- Two of these locate a removable plastic plate on an aluminium rail, so that it returns to the same place after every cleaning.
- Below: the rail's flat top. The rail is 22 mm thick and 20 mm wide, with an 11 mm hole in its middle under each dowel. A plastic bar lies against its rear side and reaches below it. The dowel must be movable 3 mm each way at set-up, then fixed from below by an M5 x 30 screw with a washer 15 mm across and 2 mm thick.
- Above: pockets 7 mm deep in the plate. One is round, 15.15 mm across; the other is a slot of that width, 3 mm longer.
- Load: a sideways shove of 100 N as the plate is put on.
- Surroundings: warm water, dilute acid, daily wiping.
- Quantity: 600 a year.

A short round disc does this job. It is turned from 303 stainless bar, which stands the wet and cuts cleanly, then tumbled and passivated.

At 15 mm diameter it has 0.15 mm play in its pocket, which is how closely the plate returns. It is 6 mm high, so the plate rests on the rail and not on the dowel, with 1 mm left above. A 1 mm chamfer on the top edge leads the plate on.

The M5 thread goes right through. Washer and rail take 22 + 2 mm of the 30 mm screw, so 6 mm engages and the tip ends level with the top. Centred, the disc overlaps the 11 mm hole by 2 mm all round. At full shift one edge stands 1 mm over the hole and, if the shift is across the rail, the opposite edge 0.5 mm beyond the rail's side; the rest still bears. A 15 mm washer below doesn't allow the full shift to the rear: it would reach 7.5 + 3 = 10.5 mm from the rail's middle, and the plastic bar begins at 10 mm, so the shift would end up to 0.5 mm short. The washer's designer is therefore asked to have it turned down to 13.5 mm; it then reaches 6.75 + 3 = 9.75 mm, and at full shift still bears on more than half of the hole's edge. At 2 kN of screw tension and a friction of 0.15 it holds 300 N against the 100 N shove.

CAD program (CadQuery, mm):

```python
"""Plate dowel. It stands on the front rail, screwed from below through a wide hole, and brings the plate back to its place after cleaning."""

import cadquery as cq

PLATE_DOWEL_D = 15
PLATE_DOWEL_H = 6
PLATE_DOWEL_LEAD = 1
PLATE_DOWEL_THREAD = 5  # M5, tapped right through

dowel = (
    cq.Workplane("XY")
    .circle(PLATE_DOWEL_D / 2)
    .extrude(PLATE_DOWEL_H)
    .faces(">Z")
    .edges()
    .chamfer(PLATE_DOWEL_LEAD)
    .faces(">Z")
    .workplane(origin=(0, 0, PLATE_DOWEL_H))
    .hole(PLATE_DOWEL_THREAD)
)

result = dowel
```
